Design the socket through which a servo motor's encoder is plugged in. Heights are from the top of the encoder cover, on the socket's centre.

- Cover: a pocket 10.1 × 7.3 mm, 4 mm deep, with slightly drafted walls. Below it a 9.8 × 5.2 mm way leads the wires down. The joint must be watertight.
- Plug: its nose enters a 7.6 × 4.5 mm mouth whose rim is at 5.1 mm. Two corners on one long side are cut by 0.8 mm.
- Contacts: seven 0.6 mm brass pins in two rows 1.9 mm apart, staggered, 1.6 mm apart in a row, with four in the row nearer the cut corners and three in the other. From a floor at −0.4 mm they stand 4.4 mm up into the mouth and run 4.2 mm down, where wires are soldered on. Each has a 0.96 mm collar between 0.9 and 1.2 mm below the floor.

The plug is screwed to the cover, not to this piece. Signals are 5 V. 50,000 a year, in wet surroundings.

Seven pins must stand true and let no water past, so the socket is moulded round them in glass-filled PBT, which keeps its size when wet.

The body is 10 × 7.2 mm, which leaves 0.05 mm all round in the pocket for sealant, and it sinks the full 4 mm. It parts at the cover's surface, with draft both ways.

The mouth leaves walls of about 1.2 and 1.3 mm. Its two cut corners match the plug's and stop it going in turned round. The floor is 1.8 mm thick, enough to bury the pins' collars with plastic above and below.

Under the floor is a well, 1.8 mm deep, for the solder joints. Sealant poured there closes any path along the pins, whose tips stand 0.6 mm out of the well. The rim also has three small dimples.

The part in FreeCAD (millimetres):

```python
"""Encoder receptacle. For a 7-pole screw-down encoder plug; Z is up, from the top of the encoder cover."""

import math

import FreeCAD as App
import Part
from FreeCAD import Vector

MOULD_DRAFT = 1
SHROUD_DRAFT = 0.6
COLLAR_AT = -1.2  # buried in the floor
SOCKET, SOCKET_R, SOCKET_H, SOCKET_MOUTH, SOCKET_KEY = (7.2, 10), 0.3, 5.1, (4.5, 7.6), 0.8
DIMPLE_D, DIMPLE_PITCH, DIMPLE_AT = 0.6, 4.1, -2.8
SOCKET_SUNK = 4
SOCKET_FLOOR = (-2.2, -0.4)
SIGNAL_PITCH, SIGNAL_ROWS, SIGNAL_PIN_D, SIGNAL_PIN_L, SIGNAL_TAIL = 1.6, 0.95, 0.6, 4.4, 4.2
SIGNAL_PINS = [(-SIGNAL_ROWS if k % 2 == 0 else SIGNAL_ROWS, (k - 3) * SIGNAL_PITCH / 2) for k in range(7)]

UP = Vector(0, 0, 1)


def rounded_rectangle(length, width, r, z):
    x, y = length / 2 - r, width / 2 - r
    return Part.Wire([
        Part.makeLine(Vector(-x, -y - r, z), Vector(x, -y - r, z)),
        Part.makeCircle(r, Vector(x, -y, z), UP, 270, 360),
        Part.makeLine(Vector(x + r, -y, z), Vector(x + r, y, z)),
        Part.makeCircle(r, Vector(x, y, z), UP, 0, 90),
        Part.makeLine(Vector(x, y + r, z), Vector(-x, y + r, z)),
        Part.makeCircle(r, Vector(-x, y, z), UP, 90, 180),
        Part.makeLine(Vector(-x - r, y, z), Vector(-x - r, -y, z)),
        Part.makeCircle(r, Vector(-x, -y, z), UP, 180, 270),
    ])


def drafted_block(length, width, r, z, height, draft):
    """A rounded block that narrows from z to z + height; a negative height goes down."""
    inset = abs(height) * math.tan(math.radians(draft))
    return Part.makeLoft([
        rounded_rectangle(length, width, r, z),
        rounded_rectangle(length - 2 * inset, width - 2 * inset, r - inset, z + height),
    ], True, True)


def keyed_mouth(inset, z):
    """The outline of the mouth, moved inwards by inset on every side."""
    x, y = SOCKET_MOUTH[1] / 2 - inset, SOCKET_MOUTH[0] / 2 - inset
    key = SOCKET_KEY - inset * (2 - math.sqrt(2))
    points = [(-x + key, -y), (x - key, -y), (x, -y + key), (x, y), (-x, y), (-x, -y + key)]
    return Part.makePolygon([Vector(px, py, z) for px, py in points + points[:1]])


def section(points):
    """The half section (radius, z) of a round piece."""
    return Part.Face(Part.makePolygon([Vector(r, 0, z) for r, z in points + points[:1]]))


def contact_profile(d, length, tail):
    """A pin whose collar anchors it in the plastic; z = 0 is the receptacle's floor."""
    r, collar, nose = d / 2, 0.8 * d, d / 4
    return [(0, -tail), (r - nose / 2, -tail), (r, nose - tail), (r, COLLAR_AT), (collar, COLLAR_AT), (collar, COLLAR_AT + d / 2), (r, COLLAR_AT + d / 2),
            (r, length - 2 * nose), (r - nose, length), (0, length)]


def make_contact(d, length, tail):
    return section(contact_profile(d, length, tail)).revolve(Vector(0, 0, 0), UP, 360)


def make_signal_pin():
    return make_contact(SIGNAL_PIN_D, SIGNAL_PIN_L, SIGNAL_TAIL)


def signal_contacts():
    return [make_signal_pin().translated(Vector(v, u, SOCKET_FLOOR[1])) for u, v in SIGNAL_PINS]


shroud = drafted_block(SOCKET[1], SOCKET[0], SOCKET_R, 0, SOCKET_H, SHROUD_DRAFT)
sunk = drafted_block(SOCKET[1], SOCKET[0], SOCKET_R, 0, -SOCKET_SUNK, MOULD_DRAFT)
receptacle = shroud.fuse(sunk).removeSplitter()

# Two cut corners key the plug
mouth_inset = (SOCKET_H - SOCKET_FLOOR[1]) * math.tan(math.radians(SHROUD_DRAFT))
mouth = Part.makeLoft([keyed_mouth(0, SOCKET_H), keyed_mouth(mouth_inset, SOCKET_FLOOR[1])], True, True)
receptacle = receptacle.cut(mouth)

dimples = [Part.makeCylinder(DIMPLE_D / 2, DIMPLE_D / 2, Vector(k * DIMPLE_PITCH, DIMPLE_AT, SOCKET_H), Vector(0, 0, -1))
           for k in (-1, 0, 1)]
receptacle = receptacle.cut(dimples)

# Well for the solder tails and their sealant
well = drafted_block(SOCKET_MOUTH[1], SOCKET_MOUTH[0], 0.5, -SOCKET_SUNK, SOCKET_SUNK + SOCKET_FLOOR[0], MOULD_DRAFT)
receptacle = receptacle.cut(well)
receptacle = receptacle.cut(signal_contacts())

result = receptacle
Part.show(result)
```
